One slotted lever spreads four pipetting channels evenly. Each channel needs a pin for the lever to turn and slide on.

- Channel: an acetal block, 6.8 mm thick where the pin sits, with a 2.95 mm hole 7.5 mm deep in its edge.
- Lever: brass, 3 mm thick, running 0.3 mm off the block; its slots are 3.04 mm wide. The pin must also keep it from coming off.
- Force between lever and pin: 242 N at most, across the pin. The drive pushes the far channel with 70 N, the lever triples that if the channel next to its pivot jams, and at the widest spacing its slant of 30 degrees adds 15%.
- The lever swings about 15 degrees each time the spacing changes, many times a day, without grease.
- No separate fastener: there is no access behind the hole.
- Yearly need: 600.

The slot sets the running diameter at 3 mm. Stainless 303 turns well and does not rust, and it pairs well with a brass lever that is never greased.

The shank is 10.2 mm long. Of this, 6.7 mm sits in the acetal, knurled so that it grips the 2.95 mm hole; the remaining 3.5 mm is smooth for the lever. A chamfered end starts the pin straight.

When the lever lies against the head, its middle is 2 mm from the block, so 242 N bends the pin with 484 N mm at the hole's mouth. The acetal gives, so the bending still grows inside: if the pressure changes evenly along the 6.7 mm, it peaks 1.4 mm deep at about 640 N mm. The pin is knurled there, so the knurl is to be 0.1 mm deep at most: over the 2.8 mm that it leaves, that is about 300 MPa. Annealed 303 would yield at that; cold-drawn bar yields at about 400 MPa, so the pin is turned from cold-drawn bar. The acetal sees about 242 / (3 x 6.7) = 12 MPa on average, but about 70 MPa at the hole's mouth, which is near its yield, so a jam is to be tested.

A head 5 mm across and 1.5 mm thick laps the slot by 1 mm on each side. Pressed to depth, it leaves the lever 0.5 mm of play between head and block. Pin and head are one turned piece, so there is no clip to lose.

The part in CadQuery (millimetres):

```python
"""Lever pin. Knurled where it sits in the acetal, smooth where the lever runs.
The knurl, 0.1 mm deep at most, is drawn plain, at 3 mm over its crests: it must pass through the lever's 3.04 mm slots.
z = 0 is the head's underside, 3.5 mm off the block; the shank points to -z."""

import cadquery as cq


def turned(profile):
    """A revolve about Z of (diameter, z) corners."""
    return (
        cq.Workplane("XZ")
        .polyline([(d / 2, z) for d, z in profile])
        .close()
        .revolve(360, (0, 0), (0, 1))
    )


pin = turned([(0, -10.2), (2.4, -10.2), (3, -9.7), (3, 0), (5, 0), (5, 1.2), (4.4, 1.5), (0, 1.5)])

result = pin
```
